Three motor leads enter a drone's motor controller through one slot, which this seal must close against rain and dust to IP55. The slot is 33 x 10 mm with 4 mm corners at its inner face and opens to 33.2 x 10.2 mm outside, in an aluminium wall 2.7 mm thick; its centre is the datum. The leads are 6 mm thick and lie in a row along the slot, 11 mm apart. Each ends in a crimped lug with a flat palm 8 mm wide, and the lugs go in through the slot. Their barrels are 6.4 mm thick and, once the lugs are screwed down, end 1.8 mm inside the wall's outer face. The next slot's centre is 46 mm away along the row, and the wall's edges are 18 mm below and 12 mm above the datum. The leads shake with the motors and bend just outside the wall. 16,000 are needed a year.

The lugs have to pass the slot but cannot pass a close hole for a 6 mm lead. So the seal is threaded on the leads before the lugs are crimped, and pushed home behind them. It is compression moulded in EPDM, which stands weather and gives enough to press in.

The plug is 33.7 x 10.7 mm at the wall and tapers inward over 6 mm to 33.3 x 10.3 mm. That is still a little over the slot's mouth, so it is wetted and pressed from the start, and ends squeezed by about 0.25 mm a side. A block of 38 x 14 x 9 mm stops it outside. That leaves 8 mm to the next one, 46 mm away.

Three boots carry on to 23 mm from the wall and step down in thickness, so each lead bends gradually. The bores are 29 mm long, and through the plug and the block they are 6 mm, the same as the leads. The inner 4 mm stretch over the lugs' barrels, and the leads lie in the other 25 mm. At 6 mm nothing would press on them in the boots, and length alone does not keep water out. So the bores come down to 5.5 mm through the boots' 14 mm, which gives 0.25 mm of squeeze a side. The leads are wetted to slide through. A hose test has to prove the seal.

The model, in CadQuery:

```python
"""Phase gland. Threaded on a motor's three leads before their lugs are crimped, it is pushed into the case with them."""

import cadquery as cq

LEAD_D = 6
BOOT_BORE = 5.5  # less than the leads, so that the boots press on them
LEAD_PITCH = 11
GLAND_D = 9
PHASE_SLOT, PHASE_BLOCK, PHASE_BOOT = (33, 10, 4), (38, 14, 9), 23  # the lugs pass through the slot; the gland's block and boots stand outside it


def rounded(w, h, r):
    return cq.Sketch().rect(w, h).vertices().fillet(r)


def rods(d, z0, z1):
    """A rod on each lead."""
    return cq.Workplane("XY", origin=(0, 0, z0)).rarray(LEAD_PITCH, 1, 3, 1).circle(d / 2).extrude(z1 - z0)


(w, h, r), (wide, high, long), boot = PHASE_SLOT, PHASE_BLOCK, GLAND_D / 2 + 0.3

block = cq.Workplane("XY").placeSketch(rounded(wide, high, 3)).extrude(long, taper=2)
plug = cq.Workplane("XY").placeSketch(rounded(w + 0.7, h + 0.7, r + 0.35)).extrude(-6, taper=2)

sleeve = (
    cq.Workplane("XZ")
    .polyline([(0, long), (boot, long), (boot - 0.1, long + 5), (boot - 0.4, long + 5), (boot - 0.5, long + 9.5), (boot - 0.8, long + 9.5), (boot - 0.9, PHASE_BOOT), (0, PHASE_BOOT)])
    .close()
    .revolve(360, (0, 0), (0, 1))
)

result = block.union(plug)
for x in (-LEAD_PITCH, 0, LEAD_PITCH):
    result = result.union(sleeve.translate((x, 0, 0)))
result = result.cut(rods(BOOT_BORE, -6, PHASE_BOOT)).cut(rods(LEAD_D, -6, long))
```
